This housing holds the motor of a robot's small joint drive, closes it toward the electronics and leads its heat away. Counted back from the rear face of the gear housing, which has a 60 mm bore and three M3 threads on a 67 mm circle, the stator (50 mm across) ends at 13.5 mm and its coils, hollow to 37.6 mm, at 17.5; the rotor's rear ball bearing, 15 x 24 x 5, lies at 15 to 20 mm and is pushed backward by the reducer; the rotor's shaft runs on through it and carries an encoder ring, 30 mm across, at 21.7 to 23.2 mm; a cap with a 57 mm bore starts at 22 mm, and a round driver board of 56 mm, with chips on its underside and three motor leads soldered into it, lies at 24.5 mm. Motor torque peaks at 1.2 N m, the drive may be 74 mm across, and 400 housings are needed a year.

Stator, bearing and both spigots must share one axis, which suits turning. The loads are small, so 6061-T6 does.

The stator slides in from the front, is glued, and stops on a ledge 1 mm wide. The wall round it is 5.5 mm thick and takes up its heat.

A web of 2.5 mm separates coils and electronics. The bearing's hub, 29 mm across, reaches forward from it into the hollow of the coils, so that the bearing overlaps the coil end by 2.5 mm. A lip behind the bearing takes the reducer's push.

Behind the web a hollow 3.5 mm deep leaves room for the chips and for the encoder ring, which turns 0.7 mm behind the web. The board rests on a narrow rim and on two bosses with M2.5 threads, and three 3.4 mm holes let the leads through.

Outside, the drum is milled down to 61 mm between three lobes, which hold the long screws from cap to gear housing. A 2 mm flange stays at the front.

CAD program (OpenSCAD, mm):

```openscad
// Small motor housing. z counts backward from the drive's output face; the gear housing's rear face, from which the brief counts, lies at z = 51.

$fn = 180;
eps = 0.01;

SPIGOT_PLAY = 0.08;
LEAD = 0.5;
EDGE = 0.3;
RING_FIT = 0.02;
PITCH = 0.45;  // ISO 261 coarse, M2.5
CLEAR = 3.4;  // ISO 273 medium, M3

ROLLER_Z = 5;
SPIGOT = 2;
DISC = 2.5;
BOARD_RIM = 1;
BOARD_BOSS = 3;
BOSS_BLEND = 5.5;
CAP_WALL = 1.5;

outside = 74;
tie_pcd = 67;
roller_width = 10;
spline = 60;
spline_width = 6.5;
cup_depth = 21.5;
gear_screw = 3;
stator = 50;
stator_bore = 35;
stack = 14;
coil_end = 4;
rear_bearing = [15, 24, 5];
board = 56;
dome = 60;

// The stations along the axis
cup_z = ROLLER_Z + roller_width + DISC;
spline_top = cup_z + cup_depth + spline_width;
motor_z = spline_top + gear_screw + SPIGOT + 0.5;
stack_top = spline_top + 1 + coil_end + stack;
coil_top = stack_top + coil_end;
wall_top = coil_top + 3.5;
rear_bearing_top = wall_top - 1;
rear_bearing_z = rear_bearing_top - rear_bearing[2];
cap_z = wall_top + 1;
board_z = wall_top + 3.5;

function polar(radius, angle, centre = [0, 0]) =
    [centre.x + radius * cos(angle), centre.y + radius * sin(angle)];

function bolt_circle(pcd, count, start = 0) =
    [for (k = [0:count - 1]) polar(pcd / 2, start + 360 * k / count)];

coil_radii = [stator_bore / 2 + 1.3, stator / 2 - 2];
tie_holes = bolt_circle(tie_pcd, 3, 90);
board_holes = bolt_circle(board - 7, 2, 45);
lead_holes = [for (angle = [160, 180, 200]) polar((coil_radii[0] + coil_radii[1]) / 2, angle)];

function span(a, b) = norm([b.x - a.x, b.y - a.y]);
function heading(a, b) = atan2(b.y - a.y, b.x - a.x);
function wrap(angle) = (angle % 360 + 360) % 360;

// The direction of the normal to the tangent that joins two arcs.
function tangent(a, b) = heading(a, b) - acos((a[2] - b[2]) / span(a, b));

// Arcs [x, y, radius] joined by tangents, anticlockwise; a negative radius is a hollow.
function outline(circles) =
    let (n = len(circles),
         normals = [for (k = [0:n - 1]) tangent(circles[k], circles[(k + 1) % n])])
    [for (k = [0:n - 1])
        let (c = circles[k],
             before = normals[(k + n - 1) % n],
             after = normals[k],
             turn = c[2] > 0 ? wrap(after - before) : -wrap(before - after),
             steps = max(1, ceil(abs(turn) * $fn / 360)))
        for (i = [0:steps]) polar(c[2], before + turn * i / steps, c)];

// The hollow arc that leads from arc a to arc b of an outline.
function hollow(a, b, radius) =
    let (s = span(a, b),
         near = a[2] + radius + 0.2,
         far = b[2] + radius + 0.2,
         p = polar(near, heading(a, b) - acos((s * s + near * near - far * far) / (2 * s * near)), a))
    [p.x, p.y, -radius];

// Revolves corners [diameter, z] about z; a third number chamfers that corner.
module turned(profile) {
    n = len(profile);
    corners = [for (p = profile) [p[0] / 2, p[1]]];
    rotate_extrude()
        polygon([for (k = [0:n - 1])
            let (c = corners[k], size = len(profile[k]) > 2 ? profile[k][2] : 0)
            each size > 0
                ? [for (to = [corners[(k + n - 1) % n], corners[(k + 1) % n]])
                    c + (to - c) / norm(to - c) * size]
                : [c]]);
}

// Holes from start down to end, open at the start.
module holes(points, d, start, end) {
    for (p = points)
        translate([p.x, p.y, end])
            cylinder(d = d, h = start - end + eps);
}

// Threads; the tap drill goes two pitches deeper, and here its end breaks 0.4 mm into the corner of the coils' room.
module tapped(points, d, start, end) {
    holes(points, d, start, end);
    holes(points, d - PITCH, start, end - 2 * PITCH);
}

// The motor end of a module: a drum with a rib for each tie screw.
module lobed() {
    drum = [0, 0, dome / 2 + 0.5];
    polygon(outline([for (p = tie_holes)
        let (lobe = [p.x, p.y, (outside - tie_pcd) / 2 - EDGE])
        each [drum, hollow(drum, lobe, 6), lobe, hollow(lobe, drum, 6)]]));
}

// The hollow under the driver board, which rests on its bare rim and on the bosses of its two screws.
module board_room() {
    rim = board / 2 - BOARD_RIM;
    near = rim - BOSS_BLEND + 0.01;
    far = BOARD_BOSS + BOSS_BLEND + 0.01;
    polygon(outline([for (p = board_holes)
        let (s = norm(p),
             at = atan2(p.y, p.x),
             beside = acos((s * s + near * near - far * far) / (2 * s * near)),
             a = polar(near, at - beside),
             b = polar(near, at + beside))
        each [[0, 0, rim], [a.x, a.y, BOSS_BLEND], [p.x, p.y, -BOARD_BOSS], [b.x, b.y, BOSS_BLEND]]]));
}

spigot = spline - SPIGOT_PLAY;
front = motor_z - SPIGOT;
coil_room = stator - 2;
wall_z = coil_top + 1;
bearing = rear_bearing[1];
ledge = dome - 2 * CAP_WALL - 0.1;

difference() {
    turned([
        [stator, front, LEAD], [spigot, front, EDGE], [spigot, motor_z],
        [outside, motor_z, EDGE], [outside, cap_z],
        [ledge, cap_z], [ledge, board_z, EDGE],
        [bearing - 2, board_z], [bearing - 2, rear_bearing_top],
        [bearing - RING_FIT, rear_bearing_top], [bearing - RING_FIT, rear_bearing_z, EDGE],
        [bearing + 5, rear_bearing_z], [bearing + 5, wall_z],
        [coil_room, wall_z], [coil_room, stack_top], [stator, stack_top]
    ]);

    translate([0, 0, motor_z + 2])
        linear_extrude(cap_z - motor_z - 2 + eps)
            difference() {
                circle(d = outside + 2);
                lobed();
            }
    holes(tie_holes, CLEAR, cap_z, motor_z - eps);

    translate([0, 0, wall_top])
        linear_extrude(board_z - wall_top + eps)
            board_room();
    holes(lead_holes, 3.4, board_z, wall_z - eps);
    tapped(board_holes, 2.5, board_z, board_z - 5.5);
}
```
